- Joins a wrist reducer's turning ring to the robot's next link.
- Datum: the face against that link; heights run toward the reducer.
- Reducer: a Ø50 ring seats at 6 mm, with eight M3 threads on Ø44. Grease fills it inside Ø36 and must stay there. Its fixed race, Ø70, starts at 14 mm.
- Link: Ø18 bore 3 deep, Ø3 dowel hole at radius 15, room for eight M3 screws crossing the face on Ø54. They are driven with the reducer in place, by a straight key.
- A dust seal's lip, 3 mm wide, runs on Ø70 near the face.
- A Ø10 cable tube is bonded in the middle.
- Loads: 28 N m twist, 100 N m bending.
- 1,800 a year.

The hard point is reaching the link screws under the reducer. They lean out 40°, which leaves 2.9 mm between their axis and the race's edge, enough for a 2.5 mm key. At 30° the axis would graze that edge, and the key would hit it. The flange's back is a cone square to the screws, so their heads bear flat.

Bending loads a link screw with 4 × 100 / (8 × 0.054 m) / cos 40° = 1.2 kN, under an M3's preload of about 2.2 kN.

The ring sits in a Ø50 recess 1.5 mm deep. Its eight M3 heads sink into the front, leaving 2.7 mm beneath them, or about 2 mm where the O-ring groove crosses their edge. Head pressure there is about 150 MPa, and 7075-T6 bears three times that. An O-ring groove inside the screw circle keeps grease from the holes.

Everything but the holes is round, so it is turned in two chuckings, drilled and anodised. The Ø70 rim, 4.5 mm wide, carries the seal's lip.

CAD program (build123d, mm):

```python
"""Small output flange. The face against the link lies at z = -54, and z runs toward the reducer."""

import math
from types import SimpleNamespace
from typing import NamedTuple
from build123d import *

SEAM_GAP = 0.5
PILOT_PLAY = 0.03
LEAD_IN = 0.5
PIN_ROOM = 0.5
PILOT_L = 2.5
REAM_STOCK = 0.2
REAM_RUN_OUT = 0.6
PITCH = {2: 0.4, 2.5: 0.45, 3: 0.5, 4: 0.7, 5: 0.8, 6: 1, 8: 1.25, 9: 0.75, 12: 0.75, 14: 1, 16: 1}  # fine from M9 on
CLEAR = {2: 2.4, 2.5: 2.9, 3: 3.4, 4: 4.5, 5: 5.5, 6: 6.6, 8: 9}
COUNTERBORE = {2: 4.2, 3: 6.2, 4: 7.8, 5: 9.5, 6: 11, 8: 14}
CAP_RIM = 1.5
RING_T = 2
GASKET_SET = 0.65
SPLINE_PILOT = 1.5
PORT_SLANT, PORT_DIVISIONS, SEAT_DEPTH = 40, 8, 1  # the port screws lean out from under the reducer, so that a straight driver passes it at any angle of the joint
RING_HUB = 3.7
O_RING_GROOVES = {1: (1.5, 0.75), 1.5: (2, 1.15)}  # width and depth for each cord


class JointSize(SimpleNamespace):
    """One size of joint. Its frame: z along the axis toward the cap, x toward the side port, zero where they cross."""

    def __init__(self, **sizes):
        super().__init__(**sizes)
        j = self
        j.r, j.room_r = j.d / 2, j.d / 2 - j.wall
        j.mouth_z, j.top_z = SEAM_GAP - j.seam, j.cap - RING_T - CAP_RIM - GASKET_SET
        j.gear_angles = [a for a in j.race_angles if a]  # at 0 the port's wires pass, and a case screw takes the seam screw's place
        j.spline_z = j.flange_t - j.seam
        j.hat_z = j.spline_z + j.gear_l
        j.seat_z = j.hat_z + j.plate_t
        j.plate_z, j.step_z = j.seat_z + 2, j.seat_z + j.case_t
        j.hat_d = j.roller[0] + 2
        j.front_z = j.plate_z - j.front[2]
        j.washer_z = j.front_z - j.washer[2]
        j.seal_z = j.washer_z - 1.5 - j.seal[2]
        j.race_z = j.spline_z + j.spline_w + 1
        j.gap_seal_z = j.mouth_z + 0.3
        j.stack_top = j.stack_z + j.stack
        j.wall_z = j.stack_top + j.winding + j.winding_gap
        j.rear_top = j.wall_z + j.rear[2]
        j.cam_z = j.spline_z + 1.5
        j.nose_z = j.cam_z + j.cam_l - j.cam_pilot
        j.brake_top = j.floor_z + j.brake_l
        j.hub_z = j.brake_top + 0.5
        j.tail_z = j.hub_z + RING_HUB
        j.reader_z = j.floor_z + j.post_l
        j.code_z = j.reader_z - 1
        j.guide_z = j.tail_z - j.guide[2]
        j.tube_seal_z = j.guide_z - 0.5 - j.tube_seal[2]
        j.ring_z = j.tail_z + 0.4
        j.nut_z = j.code_z + 1.6 * PITCH[j.nut_m]
        j.tube_top = j.nut_z + j.nut_t + 0.3
        j.board_z = j.floor_z + j.pillar_l
        j.port_face = Plane((j.port, 0, 0), x_dir=(0, 0, 1), z_dir=(1, 0, 0))


SMALL = JointSize(
    name="Small", axes=(4, 5, 6), d=80, cap=48, port=48, seam=54, flank=17, ring_r=31, cap_pcd=69, cap_m=2.5,
    wall=3, rib_r=3, eye_d=4.9, floor_z=6, window=(21.7, 5), slot=(10, 20), case_d=57, case_t=4.5, case_screw=(2, 12), case_pin=(3, 10),
    flange_t=6, pilot_d=18, port_pcd=54, port_n=8, port_m=3, port_l=12, port_grip=6, dowel=(3, 6, 15),
    rim_t=4.5, gap_seal=(70, 75, 3), race_seal=(50, 56, 3), hat_ring=(55, 1), spline_ring=(37, 1),
    gear=14, rated=7.8, peak=28, gear_d=70, gear_l=23.5, hat_t=2.5, teeth_d=35.6, roller=(50, 2.4),
    gear_pcd=64, race_angles=[22.5 + 45 * k for k in range(8)], gear_m=3, gear_screw_l=40,
    spline_d=50, spline_w=7, spline_pcd=44, spline_n=8, spline_l=8,
    cam_l=8, cam_pilot=2, cam_d=25, cam_pcd=15.6, cam_m=2, cam_screw_l=8, cam_grip=3.8, nose_d=19.5,
    plate_t=2.5, hub_d=32.5, front=(20, 27, 4), rear=(20, 27, 4), land=1.4, seal=(20, 28, 4), washer=(23.4, 0.3, 0.9), waves=4,
    stator_d=50, stack=8, stack_z=-15, winding=4, winding_gap=1, rim=1.6, gap_d=35, rotor_bore=26,
    brake_d=38, brake_l=11, brake_pcd=33, brake_m=2, brake_screw_l=16, brake_hub=(19.5, 17.5), tail_d=18,
    code_d=(19, 28), ring_screw_l=4, post_pcd=48, post_l=18,
    shaft_bore=11.6, tube=(11, 6.5), guide=(10, 15, 4), tube_seal=(10, 14, 3), nut_m=9, nut_af=11, nut_t=2,
    pillar_pcd=52, pillar_m=2.5, pillar_l=23, pillar_af=5, board_r=31, board_hole=(9, 10),
    plugs=("Nano-Fit 6", "Nano-Fit 6", "Nano-Fit 3"), plug_z=3.5, plug_l=7, bus_mouth=18.7, motor_mouth=(5.5, 24.8), tie_pitch=9, loop=(10, 9))


def polar(r, angle):
    return r * math.cos(math.radians(angle)), r * math.sin(math.radians(angle))


def bolt_circle(pcd, angles):
    """Spots on a circle: at the given angles, or a number of them that straddle the x axis."""
    if isinstance(angles, int):
        angles = [(k + 0.5) * 360 / angles for k in range(angles)]
    return [polar(pcd / 2, a) for a in angles]


def above(z):
    return Plane.XY.offset(z)


def below(z):
    """A face that looks down; its y runs against the piece's."""
    return Plane((0, 0, z), x_dir=(1, 0, 0), z_dir=(0, 0, -1))


def chamfered(corners):
    """The points of a closed outline; a third number at a corner is its chamfer."""
    points = []
    for k, corner in enumerate(corners):
        if len(corner) == 2:
            points.append(tuple(corner))
            continue
        for other in (corners[k - 1], corners[(k + 1) % len(corners)]):
            share = corner[2] / math.dist(corner[:2], other[:2])
            points.append(tuple(a + (b - a) * share for a, b in zip(corner[:2], other[:2])))
    return points


def section(corners):
    """Half a section (r, z) in the XZ plane, to be revolved."""
    return Face(Wire.make_polygon([(r, 0, z) for r, z in chamfered(corners)]))


def band(bore, outside, z0, z1):
    return section([(bore / 2, z0), (outside / 2, z0), (outside / 2, z1), (bore / 2, z1)])


class Holes(NamedTuple):
    """Like holes that start from one face. kind: through, flat, reamed, tapped or tapped through."""
    face: Plane
    spots: list
    d: float
    depth: float
    kind: str = "through"

    def places(self, z=0):
        return [self.face.location * Pos(x, y, z) for x, y in self.spots]

    def threads(self):
        return [{"male": False, "d": self.d, "pitch": PITCH[self.d], "from": list(a.position), "to": list(b.position)}
                for a, b in zip(self.places(), self.places(-self.depth))]


def drill(*patterns):
    """Cuts hole patterns into the part that is being built."""
    for p in patterns:
        r = p.d / 2
        wall = [(r, 0), (r, -p.depth), (0, -p.depth)]
        if p.kind == "tapped":  # the core hole runs two pitches past the thread
            core, floor = r - PITCH[p.d] / 2, -p.depth - 2 * PITCH[p.d]
            wall[2:] = [(core, -p.depth), (core, floor), (0, floor)]
        if p.kind == "reamed":
            core, floor = r - REAM_STOCK / 2, -p.depth - REAM_RUN_OUT
            wall[2:] = [(core, -p.depth), (core, floor), (0, floor)]
        cutter = Solid.revolve(section([(0, 0), *wall]), 360, Axis.Z)
        add([place * cutter for place in p.places()], mode=Mode.SUBTRACT)


def slanted(axes, d, start, end, kind="through"):
    """One hole on each of these axes, from one height on it down to another."""
    return [Holes(Plane(axis * Pos(0, 0, start)), [(0, 0)], d, start - end, kind) for axis in axes]


def port_axes(j, face):
    """The port screws' axes, each from where it crosses the face that they clamp. In a large joint they stand in parallel pairs."""
    count = j.port_n // PORT_DIVISIONS
    spots = bolt_circle(j.port_pcd, [(k - (count - 1) / 2) * 360 / j.port_n for k in range(count)])
    return [face.location * Rot(0, 0, (k + 0.5) * 360 / PORT_DIVISIONS) * Pos(*spot, 0) * Rot(0, PORT_SLANT, 0) for k in range(PORT_DIVISIONS) for spot in spots]


def port_seats(j, face):
    """Head seats and clearance holes in a flange that lies on this face."""
    axes = port_axes(j, face)
    return [*slanted(axes, COUNTERBORE[j.port_m], j.port_grip + j.port_m, j.port_grip, "flat"), *slanted(axes, CLEAR[j.port_m], j.port_grip, -j.port_m / 2)]


def seat_cone_r(j, height):
    """A flange's back is a cone, square to the port screws."""
    out, up = polar(j.port_grip + SEAT_DEPTH, 90 - PORT_SLANT)
    return round(j.port_pcd / 2 + out + (up - height) / math.tan(math.radians(PORT_SLANT)), 1)


def o_ring_groove(ring, face):
    bore, cord = ring
    width, depth = O_RING_GROOVES[cord]
    return face * Solid.revolve(band(bore + cord - width, bore + cord + width, -depth, 0), 360, Axis.Z)


def spline_spots(j):
    """Midway between the port screws."""
    return bolt_circle(j.spline_pcd, [k * 360 / j.spline_n for k in range(j.spline_n)])


def output_flange_holes(j):
    front = below(-j.seam)
    return {"spline screw heads": Holes(front, spline_spots(j), COUNTERBORE[j.gear_m], j.gear_m + 0.3, "flat"),
            "spline screws": Holes(front, spline_spots(j), CLEAR[j.gear_m], j.flange_t),
            "dowel": Holes(front, [(-j.dowel[2], 0)], j.dowel[0], j.dowel[1] / 2 + PIN_ROOM, "reamed")}


def output_flange_outline(j):
    """The port screws bear on its conical back, outside the grease. The gap seal runs on the rim."""
    bore, pilot, rim = j.guide[0] / 2, (j.pilot_d - PILOT_PLAY) / 2, j.gap_seal[0] / 2
    nose, rim_z, top = -j.seam - PILOT_L, j.rim_t - j.seam, j.spline_z + SPLINE_PILOT
    return [(bore, nose), (pilot, nose, LEAD_IN), (pilot, -j.seam), (rim, -j.seam, 0.3), (rim, rim_z, LEAD_IN), (seat_cone_r(j, j.rim_t), rim_z),
            (seat_cone_r(j, top + j.seam), top), (j.spline_d / 2, top, LEAD_IN), (j.spline_d / 2, j.spline_z), (bore, j.spline_z, 0.3)]


j = SMALL

with BuildPart() as part:
    revolve(section(output_flange_outline(j)), Axis.Z)
    add(o_ring_groove(j.spline_ring, above(j.spline_z)), mode=Mode.SUBTRACT)
    drill(*output_flange_holes(j).values(), *port_seats(j, above(-j.seam)))

result = part.part
```
